- Joins a forearm cradle to its rail and lets it shift 20 mm along the arm, away from the elbow.
- Datum: x from the elbow axis, z = 0 on the rail's top.
- Rail: 25 mm wide, 12 mm thick, beginning at x = 255; past x = 457 it widens, and the shifted slide must end before that. The slide must not turn on it.
- One hand-turned M6 screw at x = 380 comes up through the rail and reaches z = 6.4.
- The cradle's flat underside lies at z = 12, held by M4 screws at x = 271 and 336 that reach 10 mm down.
- Two straps, 2 mm thick, pass crosswise under the cradle and must pull out for washing: 38 mm wide at x = 300, 20 mm at x = 364.
- Up to 470 N on the cradle at x = 195, up or down; also from either side, as the wrist turns rail and cradle by up to 90° each way. It acts at the forearm's axis, which the cradle's height setting puts up to 70 mm above the rail's top.
- It rides on a powered arm, so weight counts.
- 250 a year; wiped with disinfectant.

Upward pull bends the slide most: it then levers about its far end against the single M6 screw. It therefore runs on to x = 436, 56 mm past the screw, which keeps the screw's pull to 470 × 241/56 = 2.0 kN. A load from the side pulls harder on the screw: it rolls the slide over the rail's edge, 12.5 mm from the screw, with 470 × 70/12.5 = 2.6 kN. Over the M6 screw's 20.1 mm² that is 131 MPa, which steel bears easily.

It is milled from 6061-T6, 32 mm wide and 12 mm high. Lips 3 mm deep straddle the rail with 0.15 mm each side and stop it turning.

Two crossways, 40 and 22 mm wide and 2.5 mm deep, leave the straps 0.5 mm of play in height and 1 mm each side. Two pockets from below, 7 mm deep, take out about 30 g and leave full height round all three threads. Where a pocket lies under a strap's way, a 2.5 mm web remains between solid sides.

The greatest stress is at the narrow strap's way: 470 N × 0.18 m over about 413 mm³ is 205 MPa, of 276.

CAD program (CadQuery, mm):

```python
"""Cradle slide."""

import cadquery as cq

RAIL_W = 25
THUMB_X = 380
SLIDE_X, SLIDE_W, SLIDE_T, SLIDE_LIP = (262, 436), 32, 12, 3
SLIDE_POCKETS, POCKET_W, POCKET_DEPTH = [(277, 330), (390, 431)], 19, 7  # from below, clear of the threads
CRADLE_SCREWS_X = (271, 336)
STRAP_T = 2
WRIST_STRAP = (300, 38, 28, 12)
HAND_STRAP = (364, 20, 24, 12)
STRAP_PLAY = 0.5


def block(x, y, z):
    """A box between two values on each axis."""
    return cq.Workplane("XY", origin=(x[0], y[0], z[0])).box(
        x[1] - x[0], y[1] - y[0], z[1] - z[0], centered=False
    )


STRAP_WAYS = [(x - width / 2 - 1, x + width / 2 + 1) for x, width, _, _ in (WRIST_STRAP, HAND_STRAP)]  # these straps are threaded between slide and cradle


def make_cradle_slide():  # z = 0 lies on the rail; x from the elbow axis
    slide = block(SLIDE_X, (-SLIDE_W / 2, SLIDE_W / 2), (-SLIDE_LIP, SLIDE_T)).edges("|Z").fillet(2)
    slide = slide.cut(block(SLIDE_X, (-RAIL_W / 2 - 0.15, RAIL_W / 2 + 0.15), (-SLIDE_LIP, 0)))
    for start, end in SLIDE_POCKETS:
        slide = slide.cut(
            cq.Workplane("XY")
            .center((start + end) / 2, 0)
            .slot2D(end - start, POCKET_W)
            .extrude(POCKET_DEPTH)
        )
    for way in STRAP_WAYS:
        slide = slide.cut(block(way, (-SLIDE_W, SLIDE_W), (SLIDE_T - STRAP_T - STRAP_PLAY, SLIDE_T)))
    top = cq.Workplane("XY", origin=(0, 0, SLIDE_T))
    return (
        slide.copyWorkplane(top)
        .pushPoints([(THUMB_X, 0)])
        .hole(6, SLIDE_T)
        .copyWorkplane(top)
        .pushPoints([(x, 0) for x in CRADLE_SCREWS_X])
        .hole(4, SLIDE_T)
    )


result = make_cradle_slide()
```
